Each of these axles stands still while a track wheel turns on it. The same piece serves rollers and idlers, at 360 a year.

All positions count from the wheel's middle, the same on both sides:
- Ball bearing 20 x 47 x 14, its inner face at 32 mm and its outer face at 46 mm. The axle must locate it from the inside.
- A loose ring of 20 mm bore fills the space from 46 to 57 mm.
- A side plate 10 or 12 mm thick has its inner face at 57 mm and a 13 mm hole on the axle's line. The axle ties the two plates together and keeps them apart.
- Between the bearings the wheel's bore is 30 mm.

The worst load is an idler at the end of its recoil: 11.8 kN across the axle, shared by both bearings. The wheels run in mud and water.

Turning from 25 mm bright C45 bar suits this piece, because the bar's own skin can stay as the collar between the bearings. The collar is 64 mm long, gives each inner ring a 2.5 mm shoulder and clears the wheel's bore by 2.5 mm all round.

Outside it the axle is 19.98 mm in diameter, out to 57 mm each way, so its ends set the plates 114 mm apart. Both ends are tapped M12, 24 mm deep, for a screw through each plate.

Each bearing carries 5.9 kN at 39 mm, 18 mm inside the plate, which makes 106 Nm. Where the thread hollows the 20 mm section, that is 106,000 / 684 = 155 MPa, taking the ends as free to tilt. C45 bar yields well above 300 MPa.

The model, in OpenSCAD:

```openscad
// Short axle.

$fn = 96;

AXLE_D = 20;
AXLE_COLLAR = 25;
BEARING_W = 14;
BEARING_FACE = 46;
AXLE_THREAD = 24;
FORK_IN = 57;
M12_PITCH = 1.75;
eps = 0.01;

// A hole that runs down -z from the origin.
module bore(d, depth) {
    translate([0, 0, -depth])
        cylinder(d = d, h = depth + eps);
}

// Blind tapped hole: the thread, and the tap drill's hole three pitches beyond it.
module tapped(d, pitch, depth) {
    bore(d, depth);
    bore(round((d - pitch + 0.01) * 10) / 10, depth + 3 * pitch);
}

// A profile that is the same above and below z = 0.
function both_ends(half) = concat(
    half,
    [for (i = [len(half) - 1 : -1 : 0]) [half[i][0], -half[i][1]]]
);

half = FORK_IN;

r = (AXLE_D - 0.02) / 2;
floor_z = BEARING_FACE - BEARING_W;

difference() {
    rotate_extrude()
        polygon(both_ends([
            [0, half],
            [r - 1, half],
            [r, half - 1],
            [r, floor_z],
            [AXLE_COLLAR / 2, floor_z]
        ]));

    for (end = [0, 1])
        mirror([0, 0, end])
            translate([0, 0, half])
                tapped(12, M12_PITCH, AXLE_THREAD);
}
```
